Needed: 3,000 a year of a removable closure for the spanner groove round a robot arm's coupling.

- The groove is 4.5 mm high. A lip on each side of it is 111.4 mm across and 0.8 mm high, so the seat is 6.1 mm high in all.
- Below the seat, after 0.2 mm, comes a port 114 mm across. Above it lies a ring 114.6 mm across.
- All these parts turn together; the closure sees no sliding.
- It must keep out dust and splashes (IP54), and withstand workshop oil and grease.
- A technician takes it off by hand, without loose fasteners, and parks it on the 114 mm port while using the spanner.

A closed rubber ring needs no fastener and comes off by hand. NBR withstands the oil and grease of a workshop.

The bore is moulded at 110.2 mm and sits on 111.4 mm lips, a stretch of 1.1 %. That tension presses it onto both lips. Parked on the 114 mm port it stretches by 3.4 %, which is easy by hand.

It is 6.1 mm wide, so it covers the groove and both lips and fits between the port and the ring above. The wall is 1.9 mm, as moulded 114 mm outside. The outer edges have 0.3 mm chamfers. The plain section suits compression moulding in a simple two-part mould.

CAD program (FreeCAD, mm):

```python
"""Large band."""

import FreeCAD as App
import Part
from FreeCAD import Vector

# housing
port_d = 114
# bayonet coupling
lip_d = 111.4
groove = 4.5
LIP, BAND_STRETCH = 0.8, 1.2
band_w = groove + 2 * LIP


def ring(bore, d, z0, z1, edge):
    """The half section of a plain ring, with its outer edges chamfered."""
    points = [
        (bore / 2, z0),
        (d / 2 - edge, z0),
        (d / 2, z0 + edge),
        (d / 2, z1 - edge),
        (d / 2 - edge, z1),
        (bore / 2, z1),
    ]
    corners = [Vector(r, 0, z) for r, z in points]
    return Part.Face(Part.makePolygon(corners + corners[:1]))


# its bore is drawn as moulded, not as stretched over the lip
band = ring(lip_d - BAND_STRETCH, port_d, 0, band_w, 0.3).revolve(Vector(0, 0, 0), Vector(0, 0, 1), 360)

result = band
Part.show(result)
```
